- Carries the motor, gear pins, output and angle sensor of a micro servo, in damp air. 200,000 a year.
- Datum: middle of the upper joint, x toward the lead, z up. Outline 20 x 8.3 mm; lower joint at z = -8, where a rim 0.3 x 0.4 mm enters.
- Gear cover on the upper joint: 18.8 x 7.1 mm inside at its mouth, less bosses of 1.1 mm radius round the screws at (9.05, ±3.2) and (-9.05, -3.2). A lip on this part enters it with 0.05 mm of play a side; the gear pins, a push fit in its sockets, centre it.
- Pins, 0.8 mm: x = -3.1 and 0.8, lower ends at z = -1. Their lowest gears run from z = 0.15 and 0.9.
- Motor: x = -6.325, 6 x 10 mm can, face at z = -1.4, nose 2.4 x 0.6 mm. Its 2.04 mm pinion passes upward. Centres within 0.02 mm, without setting.
- Output: x = 5.4, 2.18 mm journal from z = -0.35 to a shoulder at 0.65; 16 N at stall.
- Sensor under it: 6.2 mm across, top at z = -0.7, 2.6 mm spigot, 4.1 mm tab toward +x.
- Board: top at z = -11.8, edges at y = ±3.35.
- 1 mm screws: (9.05, ±3.2) from above to z = -2.6; (-2.4, 3.2) from below to z = -5.15; (-9.05, -3.2) right through.

Everything here hangs on the centres, so one mould insert forms both pin holes and the motor's pilot. The pilot is a 2.4 mm bore in a collar under the deck that takes the motor's nose, and the first mesh needs no setting. A cradle bored to 6.1 mm leaves a film of glue round the can.

The piece is moulded in PA6, which fills its 0.6 mm walls and 0.7 mm deck. Nylon grows in damp air, so it is conditioned first. Only then is the output's bearing reamed to 2.2 mm, in a jig on the pin holes. At stall it sees 16 / (2.2 x 0.85) = 9 MPa.

The pin holes are blind and 0.02 mm under size, so the pins stand upright for assembly. Their bosses rise to the lowest gears' undersides and serve as thrust faces. The sensor's pocket is open at the front for its tab. Four posts run 3.8 mm below the lower joint to hold down the board.

The model, in FreeCAD:

```python
"""Middle case. Here z = 0 is the lower joint, 8 mm below the brief's datum; x and y are the same."""

import math
import FreeCAD as App
import Part
from FreeCAD import Vector

LENGTH, WIDTH, CORNER = 20, 8.3, 0.7
BOTTOM_H, MIDDLE_H, COVER_H = 6.5, 8, 4.4
DRAFT = 0.5
WALL, DECK, RIB, INNER_R, ROOM_R, LEAD_IN = 0.6, 0.7, 0.5, 0.2, 0.28, 0.1
LIP_H, LIP_T, RIM_H, RIM_T, SEAM_PLAY = 0.5, 0.5, 0.4, 0.3, 0.1
GATE_D = 0.7
DECK_GATE_X = 8
HEAD_H = 0.55
SCREW_X, SCREW_Y, SIDE_SCREW_X = 9.05, 3.2, -2.4
FRONT_SCREWS = [(SCREW_X, -SCREW_Y), (SCREW_X, SCREW_Y)]
REAR_SCREW, SIDE_SCREW = (-SCREW_X, -SCREW_Y), (SIDE_SCREW_X, SCREW_Y)
LOWER_SCREWS = [REAR_SCREW, SIDE_SCREW]
COVER_SCREWS = [*FRONT_SCREWS, REAR_SCREW]
SEAT_H = 0.35
PILOT_D, PILOT_L, CLEAR_D, BOSS_R = 0.8, 3.4, 1.1, 1.1
CORING_D, CORING_L = 1.0, 4
BASE_Z = HEAD_H - SEAT_H
MIDDLE_Z = BASE_Z + BOTTOM_H
DECK_Z = MIDDLE_Z + MIDDLE_H
ROOF_Z = DECK_Z + COVER_H
# Module, pinion, wheel, shift, face, backlash
STAGES = [
    (0.15, 11, 32, 0.3, 0.5, 0.015),
    (0.15, 11, 41, 0.3, 0.5, 0.015),
    (0.15, 11, 41, 0.3, 0.6, 0.015),
    (0.2, 10, 29, 0.35, 1.0, 0.006),
    (0.2, 13, 33, 0.3, 1.6, 0.006),
]
CENTRES = [s[0] * (s[1] + s[2]) / 2 for s in STAGES]
OUTPUT_X = 5.4
PIN_B_X = OUTPUT_X - CENTRES[4]
PIN_C_X = PIN_B_X - CENTRES[3]
MOTOR_X = PIN_C_X - CENTRES[0]
DECK_GAP = 0.15
WHEEL_GAP = 0.25
WHEEL_Z = [DECK_Z + DECK_GAP + sum(s[4] + WHEEL_GAP for s in STAGES[:k]) for k in range(4)] + [ROOF_Z - 0.2]
BREAK = 0.05
PIN_D = 0.8
PIN_SEAT = 1.0
PIN_BOSS_D = 2.0
PIN_GRIP = 0.02
FOOT_D = 2.2
FOOT_BOSS_D = 3.5
FOOT_Z = WHEEL_Z[1] - WHEEL_GAP
MOTOR_D = 6
MOTOR_NOSE_D = 2.4
MOTOR_DROP = 1.4
CRADLE_W = 2.8
CRADLE_L = 2.5
GLUE_GAP = 0.1
POT_D = 6.2
POT_TAB_W = 4.1
POT_SPIGOT_D = 2.6
POT_SPIGOT_H = 0.3
POCKET_H = 1.6
POT_Z = DECK_Z - DECK
BOARD_T = 0.6
BOARD_Z = BASE_Z + WALL + 1.5
FRONT_POST_X, FRONT_POST_W, REAR_POST_X, REAR_POST_W, POST_Y = 7.7, 1.6, 0.3, 0.8, 2.85
# Signs of x and y, and the angle at which a corner's arc starts
QUADRANTS = ((1, 1, 0), (-1, 1, 90), (-1, -1, 180), (1, -1, 270))


def lean(height, angle=DRAFT):
    """What a drafted wall loses over that height."""
    return height * math.tan(math.radians(angle))


def wire(outline, z, inset=0):
    """A closed wire at z through the outline's corners, each (centre x, centre y, radius, start angle, end angle)."""
    corners = []
    for x, y, r, start, end in outline:
        middle = (start + end) / 2
        if r == 0:
            reach, angles = -inset * math.sqrt(2), [middle]
        else:
            reach, angles = (r - inset if end > start else r + inset), [start, middle, end]
        corners.append([
            Vector(x + reach * math.cos(math.radians(a)), y + reach * math.sin(math.radians(a)), z) for a in angles
        ])
    edges = []
    for k, points in enumerate(corners):
        edges.append(Part.LineSegment(corners[k - 1][-1], points[0]).toShape())
        if len(points) == 3:
            edges.append(Part.Arc(*points).toShape())
    return Part.Wire(edges)


def prism(outline, z, height):
    """The outline, set at z and extruded by height."""
    return Part.Face(wire(outline, z)).extrude(Vector(0, 0, height))


def drafted(outline, z, height, angle=DRAFT, radius=0):
    """The outline, set at z and raised or sunk by height, narrowing as it goes; radius rounds its far end."""
    far = z + height
    body = Part.makeLoft([wire(outline, z), wire(outline, far, lean(abs(height), angle))], True, True)
    if radius:
        body = body.makeFillet(radius, [e for e in body.Edges if abs(e.CenterOfMass.z - far) < 1e-4])
    return body


def rectangle(x, y, length, width, radii=(0, 0, 0, 0)):
    """A rectangle centred on x, y, with a radius for each quadrant's corner."""
    return [
        (x + sx * (length / 2 - r), y + sy * (width / 2 - r), r, a, a + 90)
        for (sx, sy, a), r in zip(QUADRANTS, radii)
    ]


def rib(x, y, length, width, z, height):
    """A drafted rib, length along X, that stands on or hangs from z."""
    return drafted(rectangle(x, y, length, width), z, height)


def bore(x, y, z, d, depth, lead_in=LEAD_IN):
    """A hole from z, upward or downward by depth, with a chamfer at its mouth."""
    r, way = d / 2, Vector(0, 0, 1 if depth > 0 else -1)
    hole = Part.makeCylinder(r, abs(depth), Vector(x, y, z), way)
    if lead_in:
        hole = hole.fuse(Part.makeCone(r + lead_in, r, lead_in, Vector(x, y, z), way))
    return hole


def case_outline():
    return rectangle(0, 0, LENGTH, WIDTH, (CORNER,) * 4)


def room_outline(inset, bosses=()):
    """The inside of a tier, less its screw bosses, which run into the nearest walls."""
    radius = BOSS_R + inset
    r = ROOM_R - min(inset, 0)
    wall_x, wall_y = LENGTH / 2 - WALL - inset - r, WIDTH / 2 - WALL - inset - r
    room = []
    for sx, sy, a in QUADRANTS:
        if (sx * SCREW_X, sy * SCREW_Y) in bosses:
            ends = [
                (sx * wall_x, sy * (SCREW_Y - radius - r), r, a, a + 90),
                (sx * (SCREW_X - radius - r), sy * wall_y, r, a, a + 90),
            ]
            if sx != sy:
                ends.reverse()
            room += [ends[0], (sx * SCREW_X, sy * SCREW_Y, radius, a + 270, a + 180), ends[1]]
        else:
            room.append((sx * wall_x, sy * wall_y, r, a, a + 90))
        if a == 0 and SIDE_SCREW in bosses:
            x, y = SIDE_SCREW
            room += [
                (x + radius + r, wall_y, r, 90, 180),
                (x, y, radius, 360, 180),
                (x - radius - r, wall_y, r, 0, 90),
            ]
    return room


top, ceiling, shelf = MIDDLE_H, MIDDLE_H - DECK, MIDDLE_H - MOTOR_DROP
inside = WIDTH - WALL
case = drafted(case_outline(), 0, top)
case = case.cut(drafted(room_outline(0, LOWER_SCREWS), 0, ceiling, radius=INNER_R))

# Rebate for the bottom cover's rim, and the lip that enters the gear cover
case = case.cut(prism(room_outline(-RIM_T - SEAM_PLAY / 2, LOWER_SCREWS), 0, RIM_H + SEAM_PLAY))
case = case.fuse(drafted(room_outline(SEAM_PLAY / 2, COVER_SCREWS), top, LIP_H, 5))
inset = SEAM_PLAY / 2 + LIP_T
lip_room = prism(rectangle(0, 0, LENGTH - 2 * (WALL + inset), WIDTH - 2 * (WALL + inset)), top, LIP_H)
for x, y in COVER_SCREWS:
    lip_room = lip_room.cut(Part.makeCylinder(BOSS_R + inset, LIP_H, Vector(x, y, top)))
lip_room = lip_room.fuse(prism(rectangle(*SIDE_SCREW, 2 * BOSS_R, 2 * BOSS_R), top, LIP_H))
case = case.cut(lip_room).removeSplitter()

# The gate's pip stands on the deck, ahead of the output, where no wheel passes
case = case.fuse(Part.makeCylinder(GATE_D / 2, WHEEL_Z[1] - DECK_Z, Vector(DECK_GATE_X, 0, top)))

# Bosses for the front screws hang from the deck
x0, x1 = SCREW_X - BOSS_R, (LENGTH - WALL) / 2
y0, y1 = SCREW_Y - BOSS_R, inside / 2
for side, radii in ((-1, (0, BOSS_R, 0, 0)), (1, (0, 0, BOSS_R, 0))):
    boss = rectangle((x0 + x1) / 2, side * (y0 + y1) / 2, x1 - x0, y1 - y0, radii)
    case = case.fuse(drafted(boss, ceiling, DECK - PILOT_L - WALL))

# The motor's nose is a push fit in a collar, which sets the first mesh; a cradle, two ribs and the rear wall steady its can
cradle_h = ceiling - shelf + CRADLE_L
cradle_r = MOTOR_D / 2 + WALL + 0.05
cradle = Part.makeCone(cradle_r, cradle_r - lean(cradle_h), cradle_h, Vector(MOTOR_X, 0, ceiling), Vector(0, 0, -1))
cradle = cradle.common(rib(MOTOR_X + MOTOR_D / 2, 0, MOTOR_D, CRADLE_W, ceiling, -cradle_h))
cradle = cradle.fuse(rib(MOTOR_X, 0, RIB + 0.1, inside, ceiling, -cradle_h))
case = case.fuse(cradle)
case = case.cut(bore(MOTOR_X, 0, shelf - CRADLE_L, MOTOR_D + GLUE_GAP, MOTOR_DROP - DECK + CRADLE_L, 0))
case = case.fuse(Part.makeCylinder(MOTOR_NOSE_D / 2 + RIB, ceiling - shelf, Vector(MOTOR_X, 0, shelf)))
case = case.fuse(rib(MOTOR_X, 0, RIB, inside, ceiling, shelf - ceiling))
case = case.cut(bore(MOTOR_X, 0, shelf, MOTOR_NOSE_D, MOTOR_DROP)).removeSplitter()

# Pin bosses, with thrust faces for the lowest gears
for x, wheel in ((PIN_C_X, 0), (PIN_B_X, 1)):
    seat = WHEEL_Z[wheel] - MIDDLE_Z
    case = case.fuse(Part.makeCylinder(PIN_BOSS_D / 2, seat - shelf, Vector(x, 0, shelf)))
    case = case.cut(bore(x, 0, seat, PIN_D - PIN_GRIP, top - PIN_SEAT - seat))

# Pocket of the potentiometer, open at the front for its tab
floor = ceiling - POCKET_H
front = SCREW_X - OUTPUT_X
pocket = Part.makeCylinder(POT_D / 2 + RIB + 0.05, POCKET_H, Vector(OUTPUT_X, 0, floor))
pocket = pocket.fuse(prism(rectangle(OUTPUT_X, 0, POT_D - 2, inside), floor, POCKET_H))
pocket = pocket.fuse(prism(rectangle(OUTPUT_X + front / 2, 0, front, inside), floor, POCKET_H))
pocket = pocket.cut(prism(rectangle(OUTPUT_X + POT_D / 2, 0, POT_D, POT_TAB_W + GLUE_GAP), floor, POCKET_H))
case = case.fuse(pocket.removeSplitter())
case = case.cut(bore(OUTPUT_X, 0, floor, POT_D + GLUE_GAP, POCKET_H, 2 * LEAD_IN))

# The output's lower bearing and thrust face
case = case.fuse(Part.makeCylinder(FOOT_BOSS_D / 2, FOOT_Z - POT_Z, Vector(OUTPUT_X, 0, ceiling)))
case = case.cut(Part.makeCylinder((POT_SPIGOT_D + GLUE_GAP) / 2, POT_SPIGOT_H, Vector(OUTPUT_X, 0, ceiling)))
case = case.cut(bore(OUTPUT_X, 0, FOOT_Z - MIDDLE_Z, FOOT_D, POT_Z - FOOT_Z, BREAK)).removeSplitter()

# Four posts run down the side walls into the bottom cover, and seat the board
outer, rebate = WIDTH / 2 - WALL - SEAM_PLAY / 2, RIM_H + SEAM_PLAY
taper = 2 * lean(ceiling - rebate)
for x, width in ((FRONT_POST_X, FRONT_POST_W), (REAR_POST_X, REAR_POST_W)):
    for side in (-1, 1):
        case = case.fuse(rib(x, side * (POST_Y + inside / 2) / 2, width + taper, inside / 2 - POST_Y + taper, ceiling, rebate - ceiling))
        case = case.fuse(rib(x, side * (POST_Y + outer) / 2, width, outer - POST_Y, rebate, BOARD_Z + BOARD_T - MIDDLE_Z - rebate))

# Screw holes; the side screw's boss is cored from the deck as well
for x, y in FRONT_SCREWS:
    case = case.cut(bore(x, y, top, PILOT_D, -PILOT_L))
case = case.cut(bore(*SIDE_SCREW, 0, PILOT_D, PILOT_L))
case = case.cut(Part.makeCylinder(CORING_D / 2, CORING_L, Vector(*SIDE_SCREW, top - CORING_L)))
case = case.cut(Part.makeCylinder(CLEAR_D / 2, top, Vector(*REAR_SCREW, 0)))

result = case.removeSplitter()
Part.show(result)
```
